A trunk's lid is hinged to this wall, which also forms the back of the box. From the middle of its lower edge: the outer faces of the two end walls lie at x = ±405 mm, and their rims are 441 mm up. The end walls are 9 mm thick and 496 mm long, in a box 504 mm deep overall; the floor is 9 mm thick, 802 x 496 mm, and flush underneath. Three hinges, at x = -302, 0 and 302 mm, each need 4 mm rivets 15 mm to either side at a height of 417.5 mm and one in line at 396.5 mm, closed inside over washers 12 mm across and 1 mm thick. Stacked luggage presses on the rim with up to 500 N. The inside must stay smooth for lining. Yearly need: 200.

The end walls and floor are each 8 mm shorter than the box is deep, so this wall has to overlap them by 5 mm and leave 4 mm outside. I use 9 mm plywood, 810 x 441 mm, with a rebate 9 mm wide and 5 mm deep along both ends and the bottom. The joint locates the boards for gluing and hides their edges from behind.

On the rim, 500 N is only 500 / (810 x 9) = 0.07 MPa. The hinges matter more: their nine 4.2 mm holes have sinks 13 mm across and 3 mm deep on the inside, so washers and rivet ends lie flush and still bear on 6 mm of wood. One router program cuts it all.

CAD program (CadQuery, mm):

```python
"""Back wall."""

import cadquery as cq

LENGTH = 810
BOTTOM = 23
RIM = 464
PLY = 9
REBATE = 5  # depth of the corner joints
VALANCE_Z = 454
SEAM = 0.5  # the hinge pins lie so far below VALANCE_Z
PIN_D = 4
BURRS = {4: (4.3, 12, 1), 6: (6.4, 18, 1.6)}  # by rivet: bore, outside and thickness of the ISO 7093 washer that it is peened over
BURR_SINK = 3  # burr and rivet end lie flush under the lining
PLAY = 0.2
HINGE_X = (-302, 0, 302)
BODY_LEAF_RIVETS = [(-15, 13), (15, 13), (0, 34)]
HINGE_Z = VALANCE_Z - SEAM


def spread(centres, points):
    return [(x + u, z + v) for x, z in centres for u, v in points]


HINGES = [(x, HINGE_Z) for x in HINGE_X]
BACK_HOLES = spread(HINGES, [(u, -v) for u, v in BODY_LEAF_RIVETS])
STANDING = (True, False, False)


def wall(length, height, thick=PLY, ends=PLY, bottom=PLY, rebate=REBATE):
    """ends, bottom: widths of the rebates there."""
    back = cq.Workplane("XY", origin=(0, 0, -thick))
    board = back.box(length, height, thick, centered=STANDING)
    if bottom:
        board = board.cut(back.rect(length, 2 * bottom).extrude(rebate))
    if ends:
        board = board.cut(
            back.pushPoints([(-length / 2, height / 2), (length / 2, height / 2)])
            .rect(2 * ends, height)
            .extrude(rebate)
        )
    return board


board = wall(LENGTH, RIM - BOTTOM)
low = BOTTOM

# on the inside face of the wall; local y runs down it
back = cq.Workplane(cq.Plane(origin=(0, 0, -PLY), xDir=(1, 0, 0), normal=(0, 0, -1)))

result = (
    board.copyWorkplane(back)
    .pushPoints([(u, low - z) for u, z in BACK_HOLES])
    .cboreHole(PIN_D + PLAY, BURRS[PIN_D][1] + 1, BURR_SINK)
)
```
